- Holds the neck servo and two shoulder servos of a small indoor humanoid; 500 a year.
- Datum: middle of the hip axes; x across, y rearward, z up.
- Neck servo: axis at x 0, y −10.65, top face z 81, tail toward +x.
- Shoulder servos: axes at y 10.65, z 69, outer faces x ±37.5, tails down.
- Each output face has two M2 threads 24.5 mm from the axis toward the tail, ±6.5 mm aside. A 1.5 mm raised deck ends 20.5 mm from the axis. A 19 mm horn turns 0.5 mm above the face.
- Front plate: M2.5 nuts on its side flanges at y −10.65, z 51 and 69.
- Room: y ±20.15; brackets turn outside x ±41.5 and above z 85.
- Loads: 0.9 N m per shoulder servo; 22 N lift at the neck; 2.4 N m backward at the neck in a fall, shared with the front plate.

Three servo faces, one horizontal and two upright, suggest a single folded arch. I cut it from 1.5 mm 5052-H32 and fold two legs down, so one blank sets all three servos relative to each other.

The sheet is as thick as the deck is high, and its edges butt on the deck steps. The horns turn so close to the case that they would strike this sheet. The top is therefore notched round the neck horn, and each leg is cut away round the shoulder horn, with at least 0.8 mm of gap. What remains of each leg is an L whose foot passes under the horn to reach the tail screws.

If those two screws alone took the stall torque, each would carry 0.9 N m / 13 mm = 69 N, or 23 MPa of bearing on a 2 mm screw. Reliefs end both bends where the legs stop. How the fall moment divides between frame and front plate needs a drop test.

CAD program (FreeCAD, mm):

```python
"""Shoulder frame. An arch over the neck and shoulder servos, notched round their horns."""

import math
import FreeCAD as App
import Part
from FreeCAD import Vector

BOTH = (-1, 1)
SHEET, BEND_R = 1.5, 1.5
M2_CLEAR = 2.3
M25_CLEAR = 2.9
SLIP = 0.15  # play on each side where a folded channel slides over or into another piece
TAIL = 27.5
FLANK = 9.5
FACE = 18.5
DECK_TO = 20.5
TAIL_HOLE_X = 24.5
TAIL_HOLE_Y = 6.5
TAIL_HOLES = [(TAIL_HOLE_X, s * TAIL_HOLE_Y) for s in BOTH]
HORN_D = 19.0
HORN_GAP = 0.8  # between a horn and the torso's sheet
SHOULDER_Z = 69.0
PLATE_FROM = DECK_TO + 0.05  # plates and flanges butt on the step of the servo's deck, which places and clocks it
PLATE_Y = FACE + SLIP + SHEET  # inner faces of the torso plates
SERVO_Y = PLATE_Y - FLANK  # shoulder servos behind the middle, neck servo ahead of it
TORSO_HALF = 39.0
FRAME_X, FRAME_Z = TORSO_HALF - SHEET, 81.0
FRAME_SCREW_Z = (51.0, 69.0)


def outline(*corners):
    """A face through corners (x, y) or (x, y, radius)."""
    points = [Vector(c[0], c[1], 0) for c in corners]
    rounds = []
    for corner, point, before, after in zip(corners, points, points[-1:] + points[:-1], points[1:] + points[:1]):
        a, b = (before - point).normalize(), (after - point).normalize()
        radius = corner[2] if corner[2:] else 0
        half = a.getAngle(b) / 2
        crest = point + (a + b).normalize() * (radius / math.sin(half) - radius) if radius else None
        rounds.append((point + a * (radius / math.tan(half)), crest, point + b * (radius / math.tan(half))))
    edges = []
    for (start, crest, end), (onward, _, _) in zip(rounds, rounds[1:] + rounds[:1]):
        if crest is not None:
            edges.append(Part.Arc(start, crest, end).toShape())
        edges.append(Part.LineSegment(end, onward).toShape())
    return Part.Face(Part.Wire(edges))


def plate(*corners):
    """A flat of sheet on the XY plane."""
    return outline(*corners).extrude(Vector(0, 0, SHEET))


def holes(places, d):
    return [Part.makeCylinder(d / 2, SHEET + 2, Vector(x, y, -1)) for x, y in places]


half, depth = FRAME_X - BEND_R, PLATE_Y - 0.3
clear, root = HORN_D / 2 + HORN_GAP, FRAME_Z - BEND_R
inner, relief = SERVO_Y - clear, half - 1.5
step, foot = SHOULDER_Z - PLATE_FROM, SHOULDER_Z - TAIL - 0.5

top = plate((half, -depth), (half, inner), (relief, inner, 0.75), (relief, depth, 2), (-relief, depth, 2), (-relief, inner, 0.75), (-half, inner), (-half, -depth),
            (-clear, -depth, 1), (-clear, -inner, 8), (PLATE_FROM, -inner, 1), (PLATE_FROM, -depth, 1))
top = top.cut(holes([(x, y - SERVO_Y) for x, y in TAIL_HOLES], M2_CLEAR))
top.translate(Vector(0, 0, FRAME_Z))

# bend from the top down into the leg
section = Part.Face(Part.makePolygon([
    Vector(half, -depth, FRAME_Z),
    Vector(half, inner, FRAME_Z),
    Vector(half, inner, FRAME_Z + SHEET),
    Vector(half, -depth, FRAME_Z + SHEET),
    Vector(half, -depth, FRAME_Z),
]))
bend = section.revolve(Vector(half, 0, root), Vector(0, 1, 0), 90)

# leg drawn in (y, z), then stood up facing +x
leg = plate((-depth, root), (inner, root), (inner, step, 1), (depth, step, 1.5), (depth, foot, 1.5), (-depth, foot, 2))
leg = leg.cut(holes([(SERVO_Y + y, SHOULDER_Z - x) for x, y in TAIL_HOLES], M2_CLEAR)
              + holes([(-SERVO_Y, z) for z in FRAME_SCREW_Z], M25_CLEAR))
upright = App.Placement(Vector(FRAME_X, 0, 0), App.Rotation(Vector(1, 1, 1), 120))
leg = leg.transformed(upright.toMatrix())

side = bend.fuse(leg)
other_side = side.mirror(Vector(0, 0, 0), Vector(1, 0, 0))

result = top.fuse([side, other_side]).removeSplitter()
Part.show(result)
```
